- 360 a year, for the legs of a motion platform.
- It screws into a hollow piston rod and forms the spindle on which the leg's fork swivels, ±35° in use, without play.
- Datum: the rod's end face, z toward the fork.
- Rod: Ø30 outside, M22 × 1.5 thread, 28 mm deep. The joint is tightened to 40 N m.
- Bearings: an angular contact pair 12 × 28 × 8 mm, back to back, from z 17.3 to 33.3. Inner rings may be backed up to Ø17.
- Lock nut M12 × 1, 8 mm long, above them.
- A cover with a Ø23.5 hole turns with the fork, from z 10 to 17.3.
- The fork's cavity ends at z 43.3.
- Load: 3.8 kN push or pull.

Everything here is round and on one axis, so the piece is turned from both ends and its journal ground. Push goes through the shoulder under the inner ring, about 114 mm², at 33 MPa. Pull goes through the relief below the nut's thread: Ø10.4, 45 MPa, with the nut's preload on top. 42CrMo4 leaves room for both.

A collar, Ø29.93 and 9 mm long, seats on the rod and stops 1 mm short of the turning cover. A radial hole, 4 mm wide and 5 mm deep, takes a pin spanner for the 40 N m. From the collar a Ø17 neck passes through the cover's hole and ends as the bearings' shoulder at z 17.3. A grinding wheel can't make a sharp corner at this shoulder, and a radius over 0.3 mm would hold the inner ring off its seat. So the journal has an undercut there, 1.1 mm wide and 0.2 mm deep, with its corners rounded to 0.15 mm; its Ø11.6 takes the pull at 36 MPa.

The M12 thread is 9 mm long, 1 mm more than the nut, and ends at z 42.3, inside the cavity. The M22 spigot is 26 mm long, so it stops before the rod's thread does. Its relief lets the collar seat flat.

The part in OpenSCAD (millimetres):

```openscad
/* Rod end. Its collar seats on the rod at z = 0; a pin spanner in the collar tightens it to 40 N m, against the two keys that keep the rod from turning. */

$fn = 96;
eps = 0.01;

// chamfers: bores, shaft ends, threads of 1 mm pitch, broken edges
LEAD_IN = 0.5;
SHAFT_LEAD_IN = 1;
FINE_LEAD_IN = 0.7;
EDGE = 0.3;
// behind threads of 1.5 pitch
RELIEF_W = 3.15;
RELIEF_DEPTH = 1.15;
FINE_RELIEF_W = 1.6;
K5 = 0.005;  // a ground journal over its bearing's bore
HOOK_D = 4;  // holes for a pin spanner DIN 1810 B
SCREW_BEARING = [12, 28, 8];  // 7001, two in the swivel
PAIR_L = 2 * SCREW_BEARING[2];
INNER_ABUTMENT_D = 17;
ROD_FIT = 30;
ROD_PLAY = 0.03;
CHROME = 0.02;
ROD_D = ROD_FIT - ROD_PLAY - 2 * CHROME;  // as ground
END_M = 22;
END_SPIGOT_L = 26;
COLLAR_L = 9;
SWIVEL_GAP = 1;
SWIVEL_T = 6;
COLLAR_HOOK_DEPTH = 5;
SWIVEL_SPIGOT = 1.3;
SWIVEL_Z = COLLAR_L + SWIVEL_GAP + SWIVEL_T + SWIVEL_SPIGOT;  // rod's end to the swivel bearings
SWIVEL_THREAD_L = 9;
// at the journal's root, for the grinding wheel
UNDERCUT_W = 1.1;
UNDERCUT_DEPTH = 0.2;
UNDERCUT_R = 0.15;

// From a shaft's end down: the lock nut's thread, its relief under the last bearing, and the journal.
function journal(bore, shoulder, nut, end) =
    let (neck = bore - FINE_RELIEF_W, relief = nut - FINE_RELIEF_W)
    [[bore, end, FINE_LEAD_IN], [bore, nut], [neck, nut], [neck, relief], [bore + K5, relief], [bore + K5, shoulder]];

function corner(p) = [p[0] / 2, p[1]];
function toward(here, other, c) = here + (other - here) / norm(other - here) * c;

// A closed profile as [diameter, z, chamfer] corners, with its chamfers cut.
function broken(points) =
    let (n = len(points))
    [for (k = [0 : n - 1])
        let (p = points[k], here = corner(p))
        each len(p) == 2
            ? [here]
            : [for (j = [k + n - 1, k + 1]) toward(here, corner(points[j % n]), p[2])]];

module half_section(points) {
    polygon(broken(points));
}

SWIVEL_TOP = SWIVEL_Z + PAIR_L;
UNDERCUT_D = SCREW_BEARING[0] - 2 * UNDERCUT_DEPTH;
UNDERCUT_TOP = SWIVEL_Z + UNDERCUT_W;

// A rounded corner of the undercut, a quarter turn about its centre at height z.
function undercut_corner(z, start) =
    [for (a = [start : 15 : start + 90])
        [UNDERCUT_D + 2 * UNDERCUT_R * (1 + cos(a)), z + UNDERCUT_R * sin(a)]];

ROD_END_STEM = [
    each journal(SCREW_BEARING[0], UNDERCUT_TOP, SWIVEL_TOP, SWIVEL_TOP + SWIVEL_THREAD_L),
    each undercut_corner(UNDERCUT_TOP - UNDERCUT_R, 90),
    each undercut_corner(SWIVEL_Z + UNDERCUT_R, 180),
    [INNER_ABUTMENT_D, SWIVEL_Z],
    [INNER_ABUTMENT_D, COLLAR_L],
    [ROD_D, COLLAR_L, LEAD_IN]
];
ROD_END_SPIGOT = [
    [ROD_D, 0, EDGE],
    [END_M - 2 * RELIEF_DEPTH, 0],
    [END_M - 2 * RELIEF_DEPTH, -RELIEF_W],
    [END_M, -RELIEF_W],
    [END_M, -END_SPIGOT_L, SHAFT_LEAD_IN]
];

module hook_hole() {
    translate([0, 0, -COLLAR_HOOK_DEPTH - eps])
        cylinder(d = HOOK_D, h = COLLAR_HOOK_DEPTH + eps);
    cylinder(d1 = HOOK_D, d2 = 0, h = 0.3 * HOOK_D);
}

difference() {
    rotate_extrude()
        half_section([
            [0, SWIVEL_TOP + SWIVEL_THREAD_L],
            each ROD_END_STEM,
            each ROD_END_SPIGOT,
            [0, -END_SPIGOT_L]
        ]);
    translate([COLLAR_HOOK_DEPTH - ROD_D / 2, 0, COLLAR_L / 2])
        rotate([90, 0, 90])
            hook_hole();
}
```
